Seal the lid of an outdoor control box against spray, to IP65.

- The box has an upright sheet-metal lip, 1.2 mm thick, whose outer face is a rectangle of 442 × 272 mm about the lid's centre. The seal belongs on the flat underside of the lid.
- With the lid latched, the lip's edge is 4.9 mm from that underside. A snagged hose can flex the lid and open this gap locally by an estimated 1.2 mm.
- Room on the underside: outside a bonded stiffener of 426 × 256 mm, and inside the lid's skirt, 463 × 293 mm.
- Two hinges hold the front edge, and two latches of 300 N each hold the rear.
- Up to 60 °C, then cold water; the lid is opened only for service.
- 300 a year.

The gap's change rules out a thin hard seal. Soft closed-cell foam 8 mm thick is squeezed by 3.1 mm, or 39%, and keeps 1.9 mm, or 24%, where the lid lifts by 1.2.

It must also be soft enough to shut. At 0.25 N/mm, the 1428 mm of lip pushes back with 357 N. The latches take about half of that, some 90 N each of their 300.

The ring is 12 mm wide and centred on the lip's outer face, so the lid can sit several millimetres off and still seal. That leaves 2 mm to the stiffener.

I cut it in one piece with a steel-rule die. Four strips would waste less foam but leave four joints, each a likely leak. The corners are rounded, 5 mm outside and 2 mm inside.

The model, in build123d:

```python
"""Lid gasket."""

from build123d import *

BOX_L = 466
BOX_W = 296
GUTTER = 12
GASKET_W, GASKET_T = 12, 8  # soft closed-cell EPDM foam, which the lip squeezes by 39% with 0.25 N a millimetre
LIP_X, LIP_Y = BOX_L / 2 - GUTTER, BOX_W / 2 - GUTTER

with BuildPart() as gasket:
    with BuildSketch():
        RectangleRounded(2 * LIP_X + GASKET_W, 2 * LIP_Y + GASKET_W, 5)
        RectangleRounded(2 * LIP_X - GASKET_W, 2 * LIP_Y - GASKET_W, 2, mode=Mode.SUBTRACT)
    extrude(amount=GASKET_T)

result = gasket.part
```
